- Closes each end of a channel that holds a row of butted plastic face plates, and takes up the row's length error.
- Datum: channel's front face, mid-height, end face.
- Channel section: opening 37.4 mm high. A groove 41.2 mm high lies 1.3 to 3.7 mm back, then ribs narrow it to 37.4 mm until 5.0 mm back. Behind that the inside is 41.2 mm high, down to 43.6 mm back.
- Two screw ports, 5.6 mm across, stand 17.5 mm above and below the middle, 25 mm back, each joined to the nearest side wall.
- Outside: a flat steel ear screwed against the end face, flat from 2.5 mm back.
- Inside: the last face plate starts 3.0 mm from the end face.
- The row may be 0.4 mm too long or too short, shared by two caps. Its seams must stay pressed shut.
- 40,000 a year, flame-retardant, dry rooms.

The length error has to be absorbed without a loose spring, so the cap carries two pips that the ear crushes. Each is a cone 0.8 mm long, from 1.2 mm at the root to 0.3 mm at the tip. The cap's face stands 0.4 mm inside the end, so the nominal crush is 0.4 mm. With the row's error shared, it varies between 0.2 and 0.6 mm and never reaches zero. The pips sit on the tongues, hidden behind the channel's lips. They don't spring back, so a row that has expanded once can keep some play.

The front has the face plates' section, with tongues 40.6 mm high in the grooves. Behind it a 1.5 mm wall fills the channel with 0.2 to 0.3 mm of play, and necks down where the ribs pass. Two open slots, 6.0 mm wide, clear the ports. It is moulded in PC-ABS V0, which suits this outline and volume.

CAD program (CadQuery, mm):

```python
"""End cap. The ear flattens its two pips, which take up the row's tolerances and press the seams shut.

Drawn end on from the brief's datum: x runs up, y faces the front and z runs into the channel.
"""

import cadquery as cq

PLAY = 0.2
HEIGHT = 44
DEPTH, WALL = 45, 1.4
OPENING = 37.4  # between the lips
RIB = 1.3  # behind each groove
PORT_D = 2.8
PORT_X, PORT_Y = 17.5, -25
CAP_W = 3
PLATE_H, SEAM = OPENING - 2 * PLAY, 0.3
PLATE_T, SKIN = 2, 1.5  # plates, and the other moulded walls
TONGUE_H, TONGUE_FRONT, TONGUE_BACK, JOGGLE = 40.6, -1.5, -3.5, 1.6
PIP_D, PIP_TIP, PIP_L, CRUSH = 1.2, 0.3, 0.8, 0.4  # crush pips on the caps, and how far the ears flatten them


def both_halves(half):
    return half + [(-x, *rest) for x, *rest in reversed(half)]


def plate_section():
    """A face plate seen end on: it fills the opening, and its tongues run behind the lips."""
    edge, tip, knee = PLATE_H / 2, TONGUE_H / 2, PLATE_H / 2 - JOGGLE
    return both_halves([(knee, -PLATE_T), (knee + JOGGLE / 2, TONGUE_BACK), (tip, TONGUE_BACK), (tip, TONGUE_FRONT), (edge, TONGUE_FRONT), (edge, 0)])


step, gap = TONGUE_BACK - RIB - 2 * PLAY, PIP_L - CRUSH
plate = (
    cq.Workplane("XY", origin=(0, 0, gap))
    .polyline(plate_section())
    .close()
    .extrude(CAP_W - gap)
    .faces(">Y")
    .edges(">Z")
    .chamfer(SEAM)
)

# the wall that closes the channel
neck = cq.Workplane("XY", origin=(0, step - PLATE_T, gap)).box(PLATE_H, -step, SKIN, centered=(True, False, False))
ports = (
    cq.Workplane("XY", origin=(0, PORT_Y, gap))
    .rarray(HEIGHT, 1, 2, 1)
    .slot2D(HEIGHT - 2 * PORT_X + PORT_D + 2 * WALL + 2 * PLAY, PORT_D + 2 * WALL + 2 * PLAY)
    .extrude(SKIN)
)
wall = (
    cq.Workplane("XY", origin=(0, -(DEPTH - WALL - PLAY), gap))
    .box(TONGUE_H, DEPTH - WALL - PLAY + step, SKIN, centered=(True, False, False))
    .edges("|Z")
    .fillet(0.5)
    .union(neck)
    .cut(ports)
)

# drawn as moulded
pips = (
    cq.Workplane("XY", origin=(0, TONGUE_BACK + PIP_D / 2, gap - PIP_L))
    .rarray(OPENING + PIP_D, 1, 2, 1)
    .eachpoint(cq.Solid.makeCone(PIP_TIP / 2, PIP_D / 2, PIP_L))
)

result = plate.union(wall).union(pips)
```
